- Joins shoulder and elbow of a welding robot, on the robot's right side.
- Datum: shoulder axis; x toward the elbow; "out" is measured from the robot's middle plane.
- Shoulder reducer: output face 92 mm out, Ø120, six M12 on an 84 mm circle, 1,500 N m peak. An Ø8 oil way opens in the middle of the face; a 10 × 2 mm O-ring shuts it against the arm.
- Elbow reducer at x = 600: face 112 mm out, Ø92, six M10 on 62 mm, 412 N m peak.
- Screws go in from outside.
- The forearm's motors sweep to 121 mm out, between x = 280 and 500.
- Stops: shoulder pads meet it at x = 152, 82 mm out, with 25 kN. Two elbow buffers (M6 stud) sit at x = 508, 96 mm out.
- Conduit clamps outside at x = 290, 320, 350, each on two M6, 58 mm apart.
- Zero gauges: an M8 cartridge 112 mm from the shoulder axis; a V notch at x = 508.
- Every kilogram loads the shoulder. 1,000 a year.

Low weight and a closed section call for a hollow aluminium casting. At this volume A356 in sand, with one core, costs far less in tooling than a die.

The middle bows outward, so its inner face lies 129 to 138 mm out where the motors sweep past at 121. Walls there are 9 mm. The slimmest section is 124 × 72 mm, with a modulus of about 84 cm³ after its rounded corners. Even the full stop moment, 25 kN × 0.152 m = 3.8 kN m, would give about 45 MPa.

Each reducer output is centred in a recess 6 mm deep. The floors behind are 20 mm at the shoulder and 18 mm at the elbow. Wide openings on the outside let the screws and a driver in, and also carry the core.

Two lugs, 38 and 20 mm thick, take the stops. The thicker one has no tapped hole: the pads it meets are fixed to the shoulder, so a hole would take no screw, and its edge would bear on a pad. The wall is thickened under the clamp pad for the M6 threads. Seats, pad and most lug faces are milled, the rest is painted as cast.

The model, in build123d:

```python
"""Link arm. The origin is on the shoulder axis, in the robot's middle plane; x runs toward the elbow, and "out" is -y. A2 is the shoulder axis, A3 the elbow's."""

import functools
import math
from bisect import bisect
from collections import namedtuple
from itertools import accumulate
from build123d import *

Round = namedtuple("Round", "plane d depth above cored fit island ramp", defaults=(0, 0, False, 0, 0))  # ramp: length of a 30 degree lead-in
Flat = namedtuple("Flat", "plane size r depth above", defaults=(0,))
Holes = namedtuple("Holes", "plane spots d depth kind through above", defaults=("drill", True, 0))
Hexagon = namedtuple("Hexagon", "plane across depth")
Notch = namedtuple("Notch", "plane length depth", defaults=(1.5,))  # a 90 degree V along the plane's x
Kerf = namedtuple("Kerf", "plane r")  # a saw cut on the plane, through the +y half of a hub
Slit = namedtuple("Slit", "plane length depth")  # a round-ended slot along the plane's x
Cycloid = namedtuple("Cycloid", "out body flange seat0 seat1 length stack pcd screw out_pcd out_screw")
PITCH = {3: 0.5, 4: 0.7, 5: 0.8, 6: 1.0, 8: 1.25, 10: 1.5, 12: 1.75, 16: 2.0}
MIDDLE = [(0, 0)]


def py(y, way=1, x=0, z=0):
    return Plane((x, y, z), (1, 0, 0), (0, way, 0))


def pz(z, way=1, x=0, y=0):
    return Plane((x, y, z), (1, 0, 0), (0, 0, way))


def polar(r, angle):
    return r * math.cos(math.radians(angle)), r * math.sin(math.radians(angle))


def ring(pcd, count, start=0):
    return [polar(pcd / 2, start + 360 * k / count) for k in range(count)]


def grid(a, b):
    return sorted({(i * a / 2, j * b / 2) for i in (-1, 1) for j in (-1, 1)})


def tapped(plane, spots, d, depth, through=False):
    return Holes(plane, spots, d, depth, "tap", through)


def clear(plane, spots, d, depth):
    """Medium clearance holes to ISO 273."""
    return Holes(plane, spots, {3: 3.4, 4: 4.5, 5: 5.5, 6: 6.6, 8: 9, 10: 11, 12: 13.5, 16: 18}[d], depth)


LINK_L = 600
EDGE = 0.3
STOCK = 4
SQUEEZED = 0.8  # a rubber seal as fitted, of its free thickness
MASTERING = {"A1": 0, "A2": -90, "A3": 35, "A4": 0, "A5": 0, "A6": 0}  # the axes' angles, in degrees, at which the zero gauges' pins drop into their notches; A6 has two marks that meet instead
GAUGE_REACH = 15  # from a gauge cartridge's seat to the land beside its notch
BUFFER_D = 20
KERF_W, SLIT_W = 1, 3  # widths of a Kerf and a Slit; this part has neither
LARGE = Cycloid(120, 160, 190, 24, 40, 70, 105, 175, 8, 84, 12)  # z runs from the output face to the motor
SMALL = Cycloid(92, 122, 145, 18, 31, 56, 95, 133, 6, 62, 10)
A2_Y = -92
A3_Y = -112


def output_ring(gear):
    return ring(gear.out_pcd, 3, 42) + ring(gear.out_pcd, 3, 78)


def output_seat(joint, gear, screws, rim):
    """The recess that centres a reducer's output, and the screw holes through its floor."""
    return [Round(joint.offset(6), rim, 0, STOCK + 2), Round(joint.offset(6), gear.out, 6, fit=True), screws]


THICK_PITCH = 58
THICK_SPOTS = grid(0, THICK_PITCH)
DRAIN_RING = (10, 2)
DRAIN_SEAT = (DRAIN_RING[0] + 2 * DRAIN_RING[1], SQUEEZED * DRAIN_RING[1])
LUGS, LUG_TS, LUG_R = [(152, -82), (508, -96)], (36, 20), 14  # on the link arm: the stops of A2 and A3
A2_GAUGE_R, A2_GAUGE_ANGLE, A2_LAND_Y = 112, 205, -94
LINK_WALL = 9
LINK_ROWS = [(-90, -182, -92, -90, 90, 6, 0), (20, -185, -92, -89, 89, 6, 0), (100, -206, -101, -81, 81, 5, 0), (200, -226, -119, -70, 70, 4.5, 0),
             (300, -231, -131, -64, 64, 4.5, 0), (400, -226, -138, -61, 61, 4.5, 0), (490, -210, -138, -62, 62, 4.5, 0),
             (585, -184, -114, -68, 68, 5, 0), (668, -182, -112, -68, 68, 6, 0)]
LINK_ROOM = [(30, -172, -124, -40, 40, 3, 0), (100, -195, -116, -70, 70, 4, 0),
             *((x, a + LINK_WALL, b - LINK_WALL, c + LINK_WALL, d - LINK_WALL, 4, 0) for x, a, b, c, d, *_ in LINK_ROWS[3:7]), (575, -174, -140, -30, 30, 3, 0)]
LINK_HUBS = [(0, A2_Y, 86, 66), (LINK_L, A3_Y, 65, 47)]  # x, output face, radius outside and of the recess
A2_SCREWS = clear(py(A2_Y - 20, -1), output_ring(LARGE), 12, 20)
A3_SCREWS = clear(py(A3_Y - 18, -1, LINK_L), output_ring(SMALL), 10, 18)
CLAMP_RING = (40, 84, 5)  # spreads the elbow screws' force over the casting
LINK_PAD_Y, LINK_HOLDER_XS = -231, (290, 320, 350)
LINK_HOLDERS = [py(LINK_PAD_Y, -1, x) for x in LINK_HOLDER_XS]
BUFFER_SEATS = [pz(s * LUG_TS[k] / 2, s, *LUGS[k]) for k, s in ((1, -1), (1, 1), (0, 1))]  # A3's two carry buffers; the A2 lug lands on the shoulder pads
A2_GAUGE = py(A2_LAND_Y - GAUGE_REACH, -1, *polar(A2_GAUGE_R, A2_GAUGE_ANGLE + MASTERING["A2"]))
A3_LAND = py(LUGS[1][1] + LUG_R - 2, 1, LUGS[1][0])
LINK_CUTS = [*output_seat(py(A2_Y), LARGE, A2_SCREWS, 180), *output_seat(py(A3_Y, 1, LINK_L), SMALL, A3_SCREWS, 138), Round(py(A2_Y), *DRAIN_SEAT),
             Round(A2_SCREWS.plane, 112, 0, 3), Round(A3_SCREWS.plane, CLAMP_RING[1] + 1, 0, 4), Flat(LINK_HOLDERS[1], (110, 96), 10, 0, STOCK),
             *(tapped(p, THICK_SPOTS, 6, 13) for p in LINK_HOLDERS),
             *(Flat(Plane(seat.offset(12).origin, (1, 0, 0), (0, 1, 0)), (64, 24), 10, BUFFER_D / 2 + 1, LUG_R + 1) for seat in BUFFER_SEATS),
             Holes(A3_LAND, MIDDLE, 34, 0, "spot", False, 3), Notch(A3_LAND, 32), Holes(A2_GAUGE, MIDDLE, 18, 0, "spot", False, STOCK), tapped(A2_GAUGE, MIDDLE, 8, 13, True)]
LINK_JIG = [tapped(BUFFER_SEATS[1], MIDDLE, 6, LUG_TS[1], True)]


def section(x, y0, y1, z0, z1, n, mid, slope, side):
    """The outline across X at x: y0 to y1 wide at height mid, z0 to z1 high. n: 2 an ellipse, 3 full, 6 nearly square; (above, below) if they differ. Both halves lean in from mid by slope, the draft."""
    y, half, edges = (y0 + y1) / 2, (y1 - y0) / 2, []
    for high, power in zip((z1 - mid, z0 - mid), n if isinstance(n, tuple) else (n, n)):
        if abs(high) < 1e-6:
            edges.append(Edge.make_line((x, y1, mid), (x, y0, mid)))
            continue
        lean = min(slope * abs(high), 0.6 * half)
        turns = [k * math.pi / 400 for k in range(401)]
        rise = [abs(math.sin(t)) ** (2 / power) if 0 < k < 400 else 0 for k, t in enumerate(turns)]
        fine = [Vector(x, y + (half - lean * r) * math.copysign(abs(math.cos(t)) ** (2 / power), math.cos(t)), mid + high * r) for t, r in zip(turns, rise)]
        run = [0, *accumulate((b - a).length for a, b in zip(fine, fine[1:]))]
        spots = [(bisect(run, s := run[-1] * k / 12) - 1, s) for k in range(1, 12)]
        points = [fine[0], *(fine[i] + (fine[i + 1] - fine[i]) * ((s - run[i]) / (run[i + 1] - run[i])) for i, s in spots), fine[-1]]
        ways = [Vector(0, -lean, way * high).normalized() * (run[-1] / 12) for way in (1, -1)]
        edges.append(Edge.make_spline(points, ways, parameters=list(range(13)), scale=False))
    return Wire([edges[side < 0], Edge.make_line((x, y0, mid), (x, y1, mid))] if side else edges)


def rounded(s, depth, how):
    """Rows that close the end s over depth: a "dome", a barrel about "y" or "z" (which narrows at its tip, for draft), or "flat" with an edge of that radius."""
    x, y0, y1, z0, z1, n, mid = s
    y, out = (y0 + y1) / 2, []
    for f in (0.12, 0.2, 0.3, 0.4, 0.5, 0.6, 0.7, 0.8, 0.87, 0.93, 0.97, 0.99, 1):
        fy, fz = {"dome": (f, f), "y": (1, f), "z": (f, 1 - (1 - f) ** 4 * 1.3), "flat": (1, 1)}[how]
        edge = abs(depth) * (1 - f) * (how == "flat")
        out.append((x + depth * (1 - math.sqrt(1 - f * f)), y + (y0 - y) * fy + edge, y + (y1 - y) * fy - edge, mid + (z0 - mid) * fz + edge, mid + (z1 - mid) * fz - edge, n, mid))
    return out


def even(rows):
    """Rows at even steps, on curves that pass through the given ones and never overshoot them: a loft through uneven sections bulges."""
    flat = [(*r[:5], *(r[5] if isinstance(r[5], tuple) else (r[5], r[5])), r[6]) for r in rows]
    steps = [math.hypot(b[0] - a[0], max(abs(v - u) for u, v in zip(a[1:5], b[1:5]))) for a, b in zip(flat, flat[1:])]
    rates = [[(v - u) / h for u, v in zip(a, b)] for a, b, h in zip(flat, flat[1:], steps)]
    slopes = [rates[0], *([2 * p * q / (p + q) if p * q > 0 else 0 for p, q in zip(a, b)] for a, b in zip(rates, rates[1:])), rates[-1]]
    out, count = [], min(max(round(sum(steps) / 15), 20), 40)
    for i in range(count):
        s, k = i * sum(steps) / (count - 1), 0
        while k < len(steps) - 1 and s > steps[k]:
            s, k = s - steps[k], k + 1
        t, h = s / steps[k], steps[k]
        r = [(1 + 2 * t) * (1 - t) ** 2 * a + t * (1 - t) ** 2 * h * p + t * t * (3 - 2 * t) * b + t * t * (t - 1) * h * q for a, b, p, q in zip(flat[k], flat[k + 1], slopes[k], slopes[k + 1])]
        out.append((*r[:5], (r[5], r[6]), r[7]))
    return out


def laid(rows, wall, start, end, past):
    rows = [(*r[:5], r[5] if len(r) > 5 else 2.5, r[6] if len(r) > 6 else (r[3] + r[4]) / 2) for r in rows]
    if wall:
        slope = lambda k, i: (rows[min(k + 1, len(rows) - 1)][i] - rows[max(k - 1, 0)][i]) / (rows[min(k + 1, len(rows) - 1)][0] - rows[max(k - 1, 0)][0])
        rows = [(r[0], *(r[i] + wall * math.hypot(1, slope(k, i)) * (1 if i % 2 else -1) for i in range(1, 5)), *r[5:]) for k, r in enumerate(rows)]
    for way, how in ((1, start), (-1, end)):
        first, rest = (rows[0], rows[1:]) if way > 0 else (rows[-1], rows[-2::-1])
        first = (first[0] + way * (wall if how else -past * bool(wall)), *first[1:])
        rows = ((rounded(first, way * max(how[0] - wall, 1), how[1]) if how else [first]) + rest)[::way]
    return even(rows)


def body(rows, wall=0.0, start=None, end=None, side=0, past=1.0, draft=1.5, at=Plane.XY):
    """A smooth solid along X through rows (x, y0, y1, z0, z1, n, mid); n and mid may be left off; mid = z0 (a flat bottom) is for solid bodies with square or dome ends only.
    start, end: (depth, "dome", "y", "z" or "flat") closes that end inside the first or last x, round or with an edge radius, and the next row lies further in than depth; None cuts it square and leaves it open.
    With wall: the room inside, which runs past an open end. side: 1 or -1 gives only what lies above or below mid; a room then reaches 1 past it, so that a half shell is the one less the other. at: where X, Y and Z lie."""
    rows = [(*r[:6], r[6] - side * bool(wall)) for r in laid(rows, wall, start, end, past)]
    near = [(rows[max(k - 1, 0)], rows[min(k + 1, len(rows) - 1)]) for k in range(len(rows))]
    steep = [min(math.hypot(1, max(abs(b[1] - a[1]), abs(b[2] - a[2])) / (b[0] - a[0])), 4) for a, b in near]
    return Solid.make_loft([at * section(*r, math.tan(math.radians(draft)) * s, side) for r, s in zip(rows, steep)])


def rod(plane, d, z0, z1):
    return Solid.make_cylinder(d / 2, z1 - z0, plane.offset(z0))


def outline(points, plane=Plane.XY):
    """A face through (u, v) or (u, v, corner radius)."""
    face = Face(Wire.make_polygon([p[:2] for p in points]))
    for u, v, r in (p for p in points if len(p) == 3):
        face = face.fillet_2d(r, [face.vertices().sort_by_distance((u, v, 0))[0]])
    return plane * (face if face.normal_at().Z > 0 else -face)


def oblong(w, h, r, plane=Plane.XY):
    return outline([(i * w / 2, j * h / 2, r) for i, j in ((-1, -1), (1, -1), (1, 1), (-1, 1))], plane)


def hexagon(across, plane=Plane.XY):
    return outline(ring(across / math.cos(math.pi / 6), 6, 30), plane)


def half(points):
    """The half section (r, z) of a round piece."""
    return outline(points, Plane.XZ)


def spun(points, plane):
    return plane * Solid.revolve(half(points), 360, Axis.Z)


def on(holes):
    """The place of each hole of a pattern."""
    return [holes.plane.location * Pos(*spot) for spot in holes.spots]


def drill_size(holes):
    return {"tap": round(holes.d - PITCH.get(holes.d, 0) + 0.01, 1), "ream": holes.d - 0.2}.get(holes.kind, holes.d)


def drill_depth(holes):
    """Blind holes are drilled deeper than they are tapped or reamed."""
    return holes.depth + (0 if holes.through else {"tap": 2 * PITCH.get(holes.d, 0), "ream": 1}.get(holes.kind, 0))


def removed(feature):
    """The solids that a machined feature takes away."""
    if isinstance(feature, Hexagon):
        return [Solid.extrude((hexagon(2 * feature.across, feature.plane) - hexagon(feature.across, feature.plane)).face(), feature.plane.z_dir * -feature.depth)]
    if isinstance(feature, Notch):
        vee = outline([(0, -feature.depth), (feature.depth + 1, 1), (-feature.depth - 1, 1)], Plane.YZ.offset(-feature.length / 2))
        return [feature.plane * Solid.extrude(vee, (feature.length, 0, 0))]
    if isinstance(feature, Kerf):
        return [Solid.extrude(outline([(-feature.r, 0), (feature.r, 0), (feature.r, feature.r), (-feature.r, feature.r)], pz(feature.plane.origin.Z)), feature.plane.z_dir * KERF_W)]
    if isinstance(feature, Slit):
        with BuildSketch(mode=Mode.PRIVATE) as slot:
            SlotCenterPoint((feature.length / 2, 0), (feature.length, 0), SLIT_W)
        return [feature.plane * Solid.extrude(slot.face(), (0, 0, -feature.depth))]
    if isinstance(feature, Flat):
        return [Solid.extrude(oblong(*feature.size, feature.r, feature.plane.offset(-feature.depth)), feature.plane.z_dir * (feature.depth + feature.above))]
    r, floor = feature.d / 2, -feature.depth
    if isinstance(feature, Round):
        lead_in = [(r, -feature.ramp), (r + feature.ramp * math.tan(math.pi / 6), 0)] if feature.ramp else [(r, -EDGE), (r + EDGE, 0)]
        mouth = lead_in if feature.fit else [(r, feature.above)]
        return [spun([(feature.island / 2, floor), (r, floor), *mouth, (feature.island / 2, feature.above)], feature.plane)]
    core, deep = drill_size(feature) / 2, -drill_depth(feature)
    cone = [(0, deep - core / math.tan(math.radians((118 if feature.kind == "jig" else 140) / 2)))]
    end = [*cone, (core, deep), (core, floor)] if deep < floor else cone if feature.kind in ("drill", "jig") and not feature.through else [(0, floor)]
    hole = spun([*end, (r, floor), (r, feature.above), (0, feature.above)], Plane.XY)
    return [place * hole for place in on(feature)]


def machine(features):
    """Cuts seats, pockets and holes into the part that is being built."""
    for feature in features:
        add(removed(feature), mode=Mode.SUBTRACT, clean=False)


def drafted(face, height):
    """A boss that stands to both sides of the parting, with draft."""
    upper, lower = (Solid.extrude_taper(f, f.normal_at() * height, 2) for f in (face, -face))
    return upper.fuse(lower)


@functools.cache
def link_blank():
    with BuildPart() as part:
        add(body(LINK_ROWS, start=(90, "y"), end=(68, "y")))
        for x, face, r, _ in LINK_HUBS:
            add(rod(py(face, 1, x), 2 * r, -36, 6))
        for (x, y), t in zip(LUGS, LUG_TS):
            add(drafted(outline([(x - 30, y - 50), (x + 22, y - 50), (x + LUG_R - 1, y + LUG_R, 11), (x - LUG_R, y + LUG_R, 11)]), t / 2 + 2))
            fillet(part.edges(Select.NEW), 4)
        add(drafted(oblong(92, 16, 4, pz(0, 1, LINK_HOLDER_XS[1], LINK_PAD_Y + 5)), 38))
        x, y, z = A2_GAUGE.origin
        loft([oblong(48, 19, 4, pz(z - 50, 1, x + 6, y + 4)), oblong(22, 14, 4, pz(z + 12, 1, x, y + 5.5))])  # the gauge's ear
    return part.part


@functools.cache
def link_rooms():
    """The hollow, thickened under the holders, and the two recesses that it opens into."""
    hollow = body(LINK_ROOM) - Solid.extrude(oblong(96, 24, 6, pz(-40, 1, LINK_HOLDER_XS[1], LINK_PAD_Y + 7)), (0, 0, 80))
    floors = [screws.plane.offset(2) for screws in (A2_SCREWS, A3_SCREWS)]
    return [hollow, *(spun([(0, 0), (r, 0, 5), (r + 6, 110), (0, 113)], floor) for floor, (*_, r) in zip(floors, LINK_HUBS))]


blank = link_blank()
rooms = link_rooms()
features = LINK_CUTS + LINK_JIG

with BuildPart() as part:
    add(blank, clean=False)
    for room in rooms:
        add(room, mode=Mode.SUBTRACT, clean=False)
    machine(features)

result = part.part
```
